Users set a binocular head to the distance between their eyes by swinging its two halves about a hinge. A cap on the hinge has to show that distance. It sits on the left half and turns with it.

Heights are from the top of the left half's round knuckle, 38 mm across.
- Cover a nut 33.5 mm across that rises to 5 mm. The nut stands still and must not be touched.
- Flanges on both halves surround the hinge up to 6 mm, with cut-outs of 39.4 mm that may sit 0.6 mm off centre.
- Higher up, the eyepiece tubes begin 23.5 mm from the hinge axis, with the same 0.6 mm.
- Show 55, 60, 65, 70 and 75 mm. The pointer is a screw head on the right flange, 5.6 mm across and 26.5 mm from the axis. Seen from the axis, it lies 23.7° from the right eyepiece, toward the left one. It must stay visible from above.
- Each eyepiece swings on a 40 mm radius.
- Wiped with ethanol. 2,000 a year.

The cap has to pass between the flanges and still offer a readable face. So it is a mushroom: a 38 mm stem and, from 9.5 mm up, a 44 mm rim. The stem clears the cut-outs even when they sit 0.6 mm off centre. The rim ends 22 mm from the axis, while the pointer screw's head begins at 26.5 - 2.8 = 23.7 mm, so it can be seen.

Underneath, a recess 34.2 mm wide and 5.5 mm deep clears the nut by 0.35 mm all round and 0.5 mm above. A ring 1.9 mm wide remains for the glue.

The marks are not evenly spaced. The angle between the halves is 2 x asin(spacing / 80), so the steps grow from 10.3° between 55 and 60 mm to 17.2° between 70 and 75 mm. Long marks stand for 55, 65 and 75, short ones for 60 and 70. They are engraved 0.25 mm deep, so wiping does not remove them.

From bare marks a user could not tell which distance each one stands for. So 55, 65 and 75 are engraved inside their long marks: 2.5 mm high, centred 13 mm from the axis and 0.25 mm deep. That leaves 0.75 mm between figure and mark. The scale lies on the user's side of the hinge, so the figures have their tops toward the axis; the other way round they would be upside down.

The body is turned from 6061 and painted.

The part in build123d (millimetres):

```python
"""Scale disc."""

from math import pi, acos
from build123d import *

KNUCKLE_R = 19
SWING_R = 40
DISC_H = 13.5
TICK = 0.25
HINGE_NUT_D = 33.5
CUT = Mode.SUBTRACT
DOWN = (Align.CENTER, Align.CENTER, Align.MAX)
FLIP = Rot(180, 0, 0)


def spin(angle):
    return Rot(0, 0, angle)


def turned(*profile, mode=Mode.ADD):
    """Revolves a closed outline of (diameter, height) about Z."""
    with BuildSketch(Plane.XZ) as half:
        Polygon(*[(d / 2, z) for d, z in profile], align=None)
    revolve(half.sketch, Axis.Z, mode=mode)


def holes(places, *steps):
    """A stepped hole of (diameter, depth) under each place."""
    with Locations(*places):
        for d, depth in steps:
            Cylinder(d / 2, depth, align=DOWN, mode=CUT)


def outline(*points, r=0):
    with BuildSketch() as s:
        Polygon(*points, align=None)
        if r:
            fillet(s.vertices(), r)
    return s.sketch


# Digits 1.5 wide and 2.5 high, in strokes of 0.4 with corners for a 0.3 cutter
DIGITS = {
    "5": outline((-0.75, -1.25), (0.75, -1.25), (0.75, 0.2), (-0.35, 0.2), (-0.35, 0.85), (0.75, 0.85), (0.75, 1.25), (-0.75, 1.25),
                 (-0.75, -0.2), (0.35, -0.2), (0.35, -0.85), (-0.75, -0.85), r=0.15),
    "6": outline((-0.75, -1.25), (0.75, -1.25), (0.75, 0.2), (-0.35, 0.2), (-0.35, 0.85), (0.75, 0.85), (0.75, 1.25), (-0.75, 1.25), r=0.15)
         - outline((-0.35, -0.85), (0.35, -0.85), (0.35, -0.2), (-0.35, -0.2)),
    "7": outline((0.35, -1.25), (0.75, -1.25), (0.75, 1.25), (-0.75, 1.25), (-0.75, 0.85), (0.35, 0.85), r=0.15),
}


def scale_ticks():
    """Eye spacings 55 to 75, on the left half, read against the right flange's inner screw: (angle, inner radius).
    Angles count from +X, with the left eyepiece at -146 degrees."""
    return [(10 - 2 * acos(spacing / 2 / SWING_R) * 180 / pi, 15 if spacing % 10 else 17.5) for spacing in range(55, 80, 5)]


def disc_blank():
    with BuildPart() as p:
        turned((0, 0), (2 * KNUCKLE_R, 0), (2 * KNUCKLE_R, DISC_H - 4), (44, DISC_H - 4), (44, DISC_H - 1), (42, DISC_H), (0, DISC_H))
    return p.part


with BuildPart() as p:
    add(disc_blank())
    holes([FLIP], (HINGE_NUT_D + 0.7, 5.5))
    for angle, start in scale_ticks():
        extrude(spin(angle) * (Plane.YZ.offset(start) * outline((0, DISC_H - TICK), (TICK, DISC_H), (-TICK, DISC_H))), 9, mode=CUT)
    for (angle, _), figure in zip(scale_ticks()[::2], ("55", "65", "75")):  # inside the long marks, tops toward the axis
        for x, digit in zip((-1, 1), figure):
            extrude(spin(angle) * Pos(13, 0, DISC_H - TICK) * spin(90) * Pos(x, 0) * DIGITS[digit], 1, dir=(0, 0, 1), mode=CUT)

result = p.part
```
